A robot's control units, 35 kg in all, are to be wired on the bench and put into the cabinet as one. Design the plate that carries them; four a year. Sizes are from the cabinet's lower left corner, across and up.

The plate enters through an opening from 40 to 552 and 108 to 752 mm, whose upper left corner is blocked up to 133 across and down to 728. It goes onto M8 studs at 155 and 535 across, 253 and 737 up.

Each unit has an M5 screw above and below its centre. At height 590, ±123: 81, and seven from 150 every 61. At 356: 110 and 503 (±83), 222 (±63), 290 (±71.5), 355 and 429 (±73). At 174, ±53: 72, 129, 275. A circuit board takes M3 at 403, 472, 541 across, 119 and 235 up. Five M5 earth lugs need bare metal.

The opening decides the outline. The plate follows it with a 3 mm gap all round, stepped corner included, so it measures 506 × 638 mm and slides straight in.

I use 6.35 mm mild steel, cut, drilled and tapped flat. This thickness gives an M5 thread nearly eight turns, so the units need no nuts behind the plate, where nobody could reach them once it is in. That makes 34 threads for the 17 units, five for earth lugs and six M3 for the board. The lugs sit in a row at 253 mm, 40 mm apart from 190 mm, between the lower two rows of units.

The finish is zinc plating instead of paint, so units and lugs touch bare metal everywhere. The four stud holes are 11 mm for M8, because the plate must slide onto all four at once with its load on.

Loaded, it weighs 51 kg, 16 kg of that its own, and the 3 mm gap leaves no room for fingers round its edges. It must not be carried in by hand: two people slide it from a lift table along temporary runners that reach back to the studs, with their tops at 111 mm, and hold it upright until its nuts are on. Where they cross the opening's lower edge, at 108 mm, the runners can be only 3 mm thick, and alone they would sag under 250 N each on the 0.4 m to the studs. So they are steel strips on wooden beams 105 mm high, which stand on the cabinet's floor, 3 mm up. The beams are only 0.3 m long and end under the plate's place at the studs; over the 0.1 m or so between them and the opening's edge, strips 40 mm wide sag less than half a millimetre. Once the nuts are on, the strips are pulled out first; then the beams are drawn forward from under the units and lifted out over the opening's edge.

The part in CadQuery (millimetres):

```python
"""Mounting panel."""

import cadquery as cq

T6 = 6.35
CLEAR = {3: 3.4, 4: 4.5, 5: 5.5, 6: 6.6, 8: 9, 10: 11, 12: 13.5, 16: 17.5, 20: 22}
PANEL_GAP = 3
PANEL_RAILS_Z = (253, 737)
PANEL_STUDS = [(x, z) for z in PANEL_RAILS_Z for x in (155, 535)]
FRONT_OPENING = (40, 552, 108, 752)
FRONT_CORNER = (133, 728)
BOARD_EDGES = (-75, 75, -48, 80)
BOARD_AT = (472, 161)
BOARD_HOLES = [(x, y) for x in (BOARD_EDGES[0] + 6, 0, BOARD_EDGES[1] - 6) for y in (BOARD_EDGES[2] + 6, BOARD_EDGES[3] - 6)]
PANEL_EARTHS = [(190 + 40 * k, 253) for k in range(5)]
# name, w, h, depth, kg
UNITS = {
    "Servo amplifier": ("servo amplifier 400 V 17 A, 45 A at peak, with safe torque off, 24 V logic supply, brake relay and dynamic brake", 60, 230, 200, 2.8),
    "Supply module": ("servo supply module 400 V 15 kW with brake chopper, ready contact and fuses", 76, 230, 200, 5),
    "Motion controller": ("motion controller 24 V 40 W with EtherCAT and radio", 130, 150, 150, 2),
    "Safety controller": ("two-channel safety controller 24 V with 36 inputs and stop relays", 90, 110, 120, 0.8),
    "Control supply": ("power supply 400 V to 24 V 20 A with fuse", 84, 130, 130, 1.4),
    "Fuse block": ("electronic fuse block 24 V 40 A with eight channels, each set from 1 to 10 A", 42, 127, 130, 0.4),
    "Tool supply": ("power supply 400 V to 48 V 10 A with a fuse at inlet and outlet", 60, 130, 130, 1.1),
    "Spindle inverter": ("spindle inverter 400 V 1.5 kW with fuses and safe torque off", 84, 150, 150, 1.5),
    "Contactor": ("safety contactor 400 V 32 A, 24 V coil", 55, 90, 100, 0.6),
    "Terminal strip": ("finger-safe three-tier terminal strip 400 V 32 A, 72 ways on keyed plugs, with ten screened sockets for encoders and fieldbus", 230, 90, 70, 1.6),
}
PANEL_ROWS = {590: [("Supply module", 81), *(("Servo amplifier", 150 + 61 * k) for k in range(7))],
              356: [("Motion controller", 110), ("Safety controller", 222), ("Fuse block", 290), ("Control supply", 355), ("Tool supply", 429), ("Spindle inverter", 503)],
              174: [("Contactor", 72), ("Contactor", 129), ("Terminal strip", 275)]}


def moved(points, at):
    return [(at[0] + x, at[1] + y) for x, y in points]


def unit_screws(unit, x=0, y=0):
    h = unit[2]
    return [(x, y - h / 2 - 8), (x, y + h / 2 + 8)]


def front_opening(inset):
    """The cabinet's opening, made smaller by inset all round; its upper left corner is blocked."""
    x0, x1, z0, z1, x, z = (size + inset * way for size, way in zip((*FRONT_OPENING, *FRONT_CORNER), (1, -1) * 3))
    return cq.Workplane("XY").polyline([(x0, z0), (x1, z0), (x1, z1), (x, z1), (x, z), (x0, z)]).close()


def make_mounting_panel():
    """It is fitted out and wired on the bench, and slides straight in onto four studs."""
    screws = [p for z, row in PANEL_ROWS.items() for name, x in row for p in unit_screws(UNITS[name], x, z)]
    return (
        front_opening(PANEL_GAP)
        .extrude(T6)
        .edges("|Z").fillet(3)
        .faces(">Z").workplane(origin=(0, 0, T6))
        .pushPoints(screws + PANEL_EARTHS).hole(5)
        .faces(">Z").workplane(origin=(0, 0, T6))
        .pushPoints(moved(BOARD_HOLES, BOARD_AT)).hole(3)
        .faces(">Z").workplane(origin=(0, 0, T6))
        .pushPoints(PANEL_STUDS).hole(CLEAR[10])
    )


result = make_mounting_panel()
```
